Cover for a round floor robot, 60,000 yearly. Millimetres from the floor under its centre; x right, y forward.
- Chassis: rim z 28.5, radius 171.5 behind y −22, 164.5 about (0, −6) ahead. 2.9 screws from towers ending at z 60: (±128, −66), (±153.8, 14), (±33, 116), (96, −42), (−96, 20).
- Glass: 318 across, underside z 74, on 0.5 tape.
- Scanner guard at (0, 10): 72.3 across, 75.2 over side lugs 5 wide. 2.2 screws, seats z 58: (±27, −22), (±27, 42). Takes 100 N rearward at z 92.5.
- Button (0, 113): flange 25, stem 4.
- Bumper vanes: 2 thick, x ±100, y 105 to 111, travel 4 rearward. Stop screws (±94, 113.5), z 65; spring screws x ±6, y 160.5, z 40.
- Sensors, seats z 65: (0, 143) facing ahead, (±100, 89), (148.5, 33) facing right.
- Rear bin: 223 wide, top z 68.5. Exhaust leaves left.

So many screw seats and openings at this volume call for one ABS moulding. Deck and outer walls are 2.4 mm thick; ribs of 1.3 mm stiffen the deck and guide the bin.

The deck's top is at z 73.5, which leaves 0.5 for the tape. The rear wall leans in by 2.4 degrees, more than enough draft. Slides form the vents: five sunk bands of small triangles on each side. On the left 77 of them are open for the exhaust.

The scanner's screws enter posts that hang from the deck. A 100 N push, 21.4 mm above the deck's underside, tips the guard with 2,140 N mm. Over the 64 mm between posts that pulls the two rear ones with about 17 N each.

The vane slots are open to the front, so the bumper slides on under the glass, and separate stops close them. The button gets a cup with a guide hole. The sprue stands under the glass, where its drilled hole doesn't show.

CAD program (build123d, mm):

```python
"""Upper shell. Deck, rear wall with the vents, and the front wall behind the bumper."""

from math import atan2, degrees, dist, hypot, sqrt
from build123d import *

DRAFT, SLIGHT, SHUT = 1, 0.6, 3.5  # degrees: usual, on ribs and deep walls, and where steel shuts on steel
WALL, THIN = 2, 1.8
CORNER = 1
BIG, SMALL = 2.9, 2.2  # thread-forming screws
PILOT = {BIG: 2.3, SMALL: 1.75}
BOSS = {BIG: 6.2, SMALL: 5}
SIDES = (1, -1)  # right, left
SEAM = 28.5
CEILING = 71.1
DECK = 73.5
RIM = 76.5
SEAM_R = 171.5
RIM_R = 169.5
SHELL_WALL, NOSE_WALL = 2.4, 2.4
NOSE, NOSE_R, LEDGE_R, LEDGE = (0, -6), 164.5, 151, 71.3  # the body behind the bumper
STEP_Y = -22.3
BUMPER_TRAVEL = 4
VENT_Y, VENT_Z, VENT_ROWS, VENT_ROW_PITCH, VENT_BAND = (-124.5, -52), 30.7, 5, 8, 6.4
VENT_COUNT, VENT_PITCH, VENT_BASE, VENT_HIGH = 19, 3.7, 3, 3.2
BUTTON = (0, 113)
TOWERS = [(s * x, y) for x, y in ((128, -66), (153.8, 14), (33, 116)) for s in SIDES] + [(96, -42), (-96, 20)]
TOWER_TOP = 60
SPRUE = (0, -60)
SPRUE_D = 7
WINDOW_Z = (48, 60)
VANE_X, VANE_Y, VANE_Z, STOP_TAB, STOP_REACH = 100, (105, 111), 62, 5, 6  # the bumper's vanes and their stops
LEAF_Y = 160.5
LEAF_Z = 40
LEAF_HOLES = 6
TURRET = (0, 10)
TURRET_R = 35
SCANNER_SEAT = 58
SCANNER_EARS = [(x, y) for x in (-27, 27) for y in (-32, 32)]
BIN_TOP = 68.5
BIN_LEAN = 1.6
BAY_X = 112
RECEIVER, WALL_EYE, BARRIERS = (0, 143), (148.5, 33), [(s * VANE_X, VANE_Y[0] - 16) for s in SIDES]
EYE_SEAT, EYE_DROP, SENSOR_EAR = 65, 7.1, (8, 1.6)  # every sensor has an ear of this width and thickness
SIDEWAYS, REARWARD = Plane.YZ, Plane.XZ  # sketch planes whose heights run along +x and -y


def rect(x0, x1, y0, y1, r=0):
    with BuildSketch() as s:
        with Locations(((x0 + x1) / 2, (y0 + y1) / 2)):
            Rectangle(abs(x1 - x0), abs(y1 - y0))
        if r:
            fillet(s.vertices(), r)
    return s.sketch


def oblong(w, h, at=(0, 0), r=0):
    return rect(at[0] - w / 2, at[0] + w / 2, at[1] - h / 2, at[1] + h / 2, r)


def discs(d, *points):
    with BuildSketch() as s:
        with Locations(*(points or [(0, 0)])):
            Circle(d / 2)
    return s.sketch


def poly(*points, r=0):
    clockwise = sum(a[0] * b[1] - a[1] * b[0] for a, b in zip(points, points[1:] + points[:1])) < 0
    with BuildSketch() as s:
        Polygon(*(points[::-1] if clockwise else points), align=None)
        if r:
            fillet(s.vertices(), r)
    return s.sketch


def heading(a, b):
    return degrees(atan2(b[1] - a[1], b[0] - a[0]))


def shifted(points, by):
    return [(x + by[0], y + by[1]) for x, y in points]


def bar(a, b, width):
    """A rib or arm from a to b."""
    return Pos(*a) * Rot(0, 0, heading(a, b)) * rect(0, dist(a, b), -width / 2, width / 2)


def block(outlines, z0, z1, draft=DRAFT, on=Plane.XY):
    """Outlines extruded from height z0 to z1, narrowing on the way by the draft."""
    faces = [f for outline in (outlines if isinstance(outlines, list) else [outlines]) for f in outline.faces()]
    solids = [extrude(f, abs(z1 - z0), dir=(0, 0, 1), mode=Mode.PRIVATE).solid() for f in faces]
    if draft:
        solids = [s.draft([f for f in s.faces() if abs(f.normal_at().Z) < 0.5], Plane.XY, draft) for s in solids]
    solids = [on.offset(z0).location * (s if z1 > z0 else s.mirror(Plane.XY)) for s in solids]
    return solids if len(solids) > 1 else solids[0]


def pad(*sizes, **words):
    add(block(*sizes, **words))


def pocket(*sizes, **words):
    add(block(*sizes, **words), mode=Mode.SUBTRACT)


def turned(*profile, at=(0, 0)):
    """A profile of (radius, height) revolved about the upright through at; a third size rounds that corner."""
    section = poly(*[corner[:2] for corner in profile]).face()
    for *corner, r in [corner for corner in profile if len(corner) == 3]:
        section = section.fillet_2d(r, section.vertices().sort_by_distance((*corner, 0))[:1])
    return Pos(*at) * Rot(0, 0, -100) * revolve(Plane.XZ * section, Axis.Z, mode=Mode.PRIVATE).solid()


def cut(*tools):
    add(list(tools), mode=Mode.SUBTRACT)


def bosses(points, root, tip, screw, depth=None, on=Plane.XY):
    """Screw bosses with their pilot holes and a lead-in."""
    way = 1 if tip > root else -1
    pad(discs(BOSS[screw] + 0.02 * abs(tip - root), *points), root, tip, SLIGHT, on)
    pilots(points, tip, tip - way * (depth or abs(tip - root)), screw, on)


def pilots(points, mouth, end, screw, on=Plane.XY):
    r, way, taper = PILOT[screw] / 2, 1 if end > mouth else -1, 0.005 * abs(end - mouth)
    hole = turned((0, mouth), (r + 0.3, mouth), (r + taper, mouth + 0.3 * way), (r - taper, end), (0, end))
    cut(*[on.location * Pos(*p) * hole for p in points])


def holes(d, points, z0, z1, on=Plane.XY):
    pocket(discs(d, *points), z0, z1, 0, on)


def sensor_seat(at, way, root, tip, depth=None):
    """A boss between two cheeks, which keep the sensor's ear pointing that way."""
    half = SENSOR_EAR[0] / 2 + 0.05
    bosses([at], root, tip, SMALL, depth)
    pad([Pos(*at) * Rot(0, 0, way) * rect(-3, 3, s * (half - 0.08), s * (half + 1.3)) for s in SIDES], root, tip + (1.4 if tip > root else -1.4), 0.5)


def shell_r(z):
    """Outer radius of the leaning side wall."""
    return SEAM_R + (RIM_R - SEAM_R) * (z - SEAM) / (RIM - SEAM)


def cone(r0, z0, r1, z1, at=(0, 0)):
    return turned((0, z0), (r0, z0), (r1, z1), (0, z1), at=at)


def wall_cone(inside, z0, z1):
    return cone(shell_r(z0) - inside, z0, shell_r(z1) - inside, z1)


def vent_triangles(side):
    """(outline, y, open) for each triangle of one vent field, as seen along x."""
    for row in range(VENT_ROWS):
        for k in range(VENT_COUNT):
            y, z = VENT_Y[0] + 2.6 + k * VENT_PITCH, VENT_Z + row * VENT_ROW_PITCH + VENT_BAND / 2
            way = 1 if (row + k + (side < 0)) % 2 == 0 else -1
            corners = (y - VENT_BASE / 2, z - way * VENT_HIGH / 2), (y + VENT_BASE / 2, z - way * VENT_HIGH / 2), (y, z + way * VENT_HIGH / 2)
            yield poly(*corners), y, way > 0 if side > 0 else k >= (6 if row in (0, VENT_ROWS - 1) else 2)


def vane_slots():
    """They guide the bumper's vanes, and are open to the front, so that it slides on and off under the glass."""
    slots = lambda half, start: [rect(s * VANE_X - half, s * VANE_X + half, start, 135) for s in SIDES]
    return block(slots(1.3, VANE_Y[0] - BUMPER_TRAVEL), LEDGE, LEDGE - THIN, SLIGHT) + block(slots(1.85, VANE_Y[1] + STOP_TAB + 1.5), LEDGE, VANE_Z - 0.5, SHUT)


def vane_stop_frame(side):
    """A stop's screw; its tab lies along x from there."""
    return Pos(side * (VANE_X - STOP_REACH), VANE_Y[1] + STOP_TAB / 2, EYE_SEAT) * Rot(0, 0, 90 - 90 * side)


def sensor_windows():
    """Dock receiver in front, wall sensor on the right."""
    return rect(-17, 17, WINDOW_Z[0] + 2, WINDOW_Z[1] - 2, 2), oblong(10, 5, (WALL_EYE[1], EYE_SEAT - EYE_DROP), 1.5)


def tongues(grow):
    """Where the deck is sunk for the bumper's tongues."""
    return [rect(s * (VANE_X - 8.5 - grow), s * (VANE_X + 8.5 + grow), VANE_Y[0] - 11.5 - grow, 124) for s in SIDES]


def nose_room():
    r, top = NOSE_R - NOSE_WALL, LEDGE - THIN
    return turned((0, SEAM), (r, SEAM), (r - 0.72, top, CORNER), (0, top), at=NOSE)


def bin_opening():
    x, top = BAY_X - 0.1, BIN_TOP + 0.4
    return block(poly((-x, SEAM), (x, SEAM), (x - BIN_LEAN, top), (BIN_LEAN - x, top)), 115, 180, 0, REARWARD)


def turret_keys(grow=0):
    """Two lugs on the turret's ring."""
    return [oblong(4.4 + 2 * grow, 5 + 2 * grow, (s * (TURRET_R + 0.4), 0), 1.5 + grow) for s in SIDES]


low = LEDGE - THIN
with BuildPart() as p:
    rear = turned((0, SEAM), (SEAM_R, SEAM), (shell_r(RIM - 0.3), RIM - 0.3), (RIM_R - 0.3, RIM), (167.7, RIM), (166.2, 74.8), (164.5, DECK), (0, DECK))
    add(rear & block(rect(-180, 180, -180, STEP_Y + 0.3), SEAM, RIM, SLIGHT))
    add(cone(NOSE_R, SEAM, NOSE_R - 0.75, LEDGE, NOSE) & block(rect(-180, 180, STEP_Y - 1, 180), SEAM, RIM, 0))
    pad(discs(2 * LEDGE_R), LEDGE, DECK, 0)
    pocket(tongues(0), DECK, LEDGE, 0)
    cut(wall_cone(SHELL_WALL, SEAM, CEILING) & block(rect(-180, 180, -180, STEP_Y + 0.3 - WALL), SEAM, RIM, SLIGHT))
    cut(nose_room() & block(rect(-180, 180, -30, 180), SEAM, RIM, 0))
    pocket(discs(2 * (LEDGE_R - WALL)) - tongues(THIN), low, CEILING, 0)
    # Opening for the bin; the brow above it catches the latch
    cut(bin_opening())
    # Ribs that guide the bin and stiffen the deck
    ribs = [((s * x, -58), (s * x, y)) for s in SIDES for x, y in ((74, -138), (25, -138))] + [((-104, -47), (104, -47)), ((-96, 78), (96, 78))] + [((s * 78, -47), (s * 78, 78)) for s in SIDES] + [((s * 42, 78), (s * 42, 140)) for s in SIDES]
    pad([bar(a, b, 1.3) for a, b in ribs], CEILING, BIN_TOP + 0.5, 0)
    # The turret guard comes through from below, over the scanner's posts
    pocket(Pos(*TURRET) * (discs(2 * TURRET_R + 2.8) + turret_keys(0.3)), DECK, CEILING)
    bosses(shifted(SCANNER_EARS, TURRET), CEILING, SCANNER_SEAT, SMALL, 7)
    holes(SPRUE_D, [SPRUE], CEILING, DECK)  # where the sprue is drilled out
    # Button cup and guide
    add(turned((0, 62), (3.7, 62), (3.8, 68), (14.8, 68), (14.9, CEILING), (0, CEILING), at=BUTTON))
    cut(turned((0, 62), (2.15, 62), (2.25, 69.8), (12.9, 69.8), (13, DECK), (0, DECK), at=BUTTON))
    # Slots for the bumper's vanes, and bosses for their stops
    cut(*vane_slots())
    bosses([tuple(vane_stop_frame(s).position)[:2] for s in SIDES], low, EYE_SEAT, SMALL, 5.2)
    # Bosses for the chassis screws and the sensors
    bosses([t for t in TOWERS if hypot(*t) < LEDGE_R], CEILING, TOWER_TOP, BIG, 11.5)
    bosses([t for t in TOWERS if hypot(*t) > LEDGE_R], low, TOWER_TOP, BIG, 9.5)
    for at in (RECEIVER, *BARRIERS):
        sensor_seat(at, 90, CEILING, EYE_SEAT, 6.5)
    sensor_seat(WALL_EYE, 0, LEDGE - 0.5, EYE_SEAT, 5.4)
    # Seat of the bumper spring, and the sensors' windows
    spots = [(s * LEAF_HOLES, LEAF_Z) for s in SIDES]
    pad(discs(5.4, *spots), -157.5, -LEAF_Y, on=REARWARD)
    pilots(spots, -LEAF_Y, -154.6, SMALL, REARWARD)
    pocket(sensor_windows()[0], -160, -153, 0, REARWARD)
    pocket(sensor_windows()[1], 155, 163, 0, SIDEWAYS)
    # Vent fields: sunk bands, with open and blind triangles
    bands = [turned((shell_r(z) - 0.7, z), (175, z - 0.3), (175, z + VENT_BAND + 0.3), (shell_r(z + VENT_BAND) - 0.25, z + VENT_BAND)) for z in (VENT_Z + k * VENT_ROW_PITCH for k in range(VENT_ROWS))]
    cut(*[band & block(rect(s * 113, s * 180, *VENT_Y), SEAM, RIM, 0) for band in bands for s in SIDES])
    for s in SIDES:
        field = list(vent_triangles(s))
        through = [Solid.extrude(SIDEWAYS.offset(s * (sqrt(166**2 - y * y) - 1.5)) * t.face(), (s * 14, 0, 0)) for t, y, is_open in field if is_open]
        blind = Compound(block([t for t, _, is_open in field if not is_open], s * 110, s * 175, 0, SIDEWAYS)) - wall_cone(1.2, SEAM, CEILING)
        cut(*through, *blind.solids())

result = p.part
```
